- Part of an air-driven wrist: two pistons push it to and fro, and it turns a pinion by 90 degrees either way.
- Pinion: module 3, 28 teeth, 20 degrees, axis 55 mm from the rack's axis. Stroke ±66 mm.
- Guides: two bronze bushes, 40 mm bore, from 50 to 80 mm either side of the middle.
- Pistons: one on each end, located by a 40 mm recess 4 mm deep and held by an M10 bolt that reaches 16.5 mm into the rack. At full stroke a piston must stop 2 mm short of the bush.
- Lock: at mid stroke a 10 mm pin enters 7 mm deep, opposite the pinion.
- Force: 3.0 kN from either piston.
- 30 a year.

Length comes from the chain of neighbours: 80 mm to the bush's end, 66 of stroke, 2 of clearance and 4 in the piston's recess make 152 mm, or 304 mm overall.

The pinion's pitch radius is 42 mm, so the pitch line lies 13 mm off the rack's axis. A flat is milled at 16 mm for the tooth tips. Nineteen tooth gaps cover 179 mm, which is the 132 mm stroke plus 23.5 mm at each end. Each tooth is 24 mm wide at its tip, where it is narrowest, so 3,016 N bends it with about 3,016 / (24 x 3 x 0.485) = 86 MPa.

The pinion pushes the rack away from itself, on to its uncut round back. The body is ground to 39.94 mm, which leaves 0.06 mm in the bushes.

C45 bar suits this: it turns well and its teeth can be hardened. Each end has an M10 thread 20 mm deep. The reamed lock hole sits at the middle of the back.

CAD program (CadQuery, mm):

```python
"""Round rack. Along Z, with its teeth toward +X."""

import math
import cadquery as cq

PITCH = {4: 0.7, 5: 0.8, 6: 1, 8: 1.25, 9.7: 0.907, 10: 1.5, 12: 1.75, 16: 2, 20: 2.5, 30: 1.5}  # 9.7 is G1/8
WRIST_HALF = 72
WRIST_MODULE, WRIST_TEETH, WRIST_SWING = 3, 28, 90
WRIST_R = WRIST_MODULE * WRIST_TEETH / 2
ROUND_RACK_D = 40
ROUND_RACK_X = -55
ROUND_RACK_GAPS = 19
WRIST_STROKE = round(math.radians(WRIST_SWING) * WRIST_R)
BUSH_FLANGE = 8
PISTON_SEAT = 4
WRIST_TRIM = 2
INDEX_D = 10
INDEX_DEPTH = 7
PISTON_BACK = WRIST_HALF + BUSH_FLANGE + WRIST_STROKE + WRIST_TRIM
ROUND_RACK_HALF = PISTON_BACK + PISTON_SEAT


def row(count, pitch, centre=0):
    return [centre + (k - (count - 1) / 2) * pitch for k in range(count)]


def tap_drill(d):
    return round(d - PITCH[d] + 0.01, 1)


def ream_drill(d):
    return round(20 * (d - 0.2)) / 20


def tooth_gap(module, centre, pitch_line):
    """The four corners of a rack's tooth gap, from tip to tip."""
    half, lean = math.pi * module / 4, math.tan(math.radians(20))
    return [(centre + side * (half + h * lean), pitch_line + h) for side, h in ((-1, module), (-1, -1.25 * module), (1, -1.25 * module), (1, module))]


RACK_PITCH_LINE = -ROUND_RACK_X - WRIST_R
RACK_TIP = RACK_PITCH_LINE + WRIST_MODULE
RACK_FLAT = ROUND_RACK_GAPS * math.pi * WRIST_MODULE / 2 + 8
ROUND_RACK_R = (ROUND_RACK_D - 0.06) / 2
ROUND_RACK_TAP, ROUND_RACK_TAP_DEPTH = 10, 20

half, r = ROUND_RACK_HALF, ROUND_RACK_R
part = (
    cq.Workplane("XZ")
    .polyline([(0, -half), (r - 1, -half), (r, 1 - half), (r, half - 1), (r - 1, half), (0, half)])
    .close()
    .revolve(360, (0, 0, 0), (0, 1, 0))
)

# Teeth
gaps = [p for z in row(ROUND_RACK_GAPS, math.pi * WRIST_MODULE) for p in tooth_gap(WRIST_MODULE, z, RACK_PITCH_LINE)]
teeth = (
    cq.Workplane("ZX")
    .polyline([(-RACK_FLAT, RACK_TIP), *gaps, (RACK_FLAT, RACK_TIP), (RACK_FLAT, 2 * r), (-RACK_FLAT, 2 * r)])
    .close()
    .extrude(r, both=True)
)
part = part.cut(teeth)

# Tapped hole in each end
for end in ("<Z", ">Z"):
    for d, depth in (
        (ROUND_RACK_TAP, ROUND_RACK_TAP_DEPTH),
        (tap_drill(ROUND_RACK_TAP), ROUND_RACK_TAP_DEPTH + 3 * PITCH[ROUND_RACK_TAP]),
    ):
        part = part.faces(end).workplane(origin=(0, 0, 0)).hole(d, depth)

# Reamed index hole in the back
ream_r, drill_r, depth = INDEX_D / 2, ream_drill(INDEX_D) / 2, INDEX_DEPTH + 1
index_hole = (
    cq.Workplane("XY", origin=(-r, 0, 0))
    .polyline([(0, 0), (0, ream_r), (depth, ream_r), (depth, drill_r), (depth + 0.5, drill_r), (depth + 0.5 + 0.6 * drill_r, 0)])
    .close()
    .revolve(360, (0, 0, 0), (1, 0, 0))
)

result = part.cut(index_hole)
```
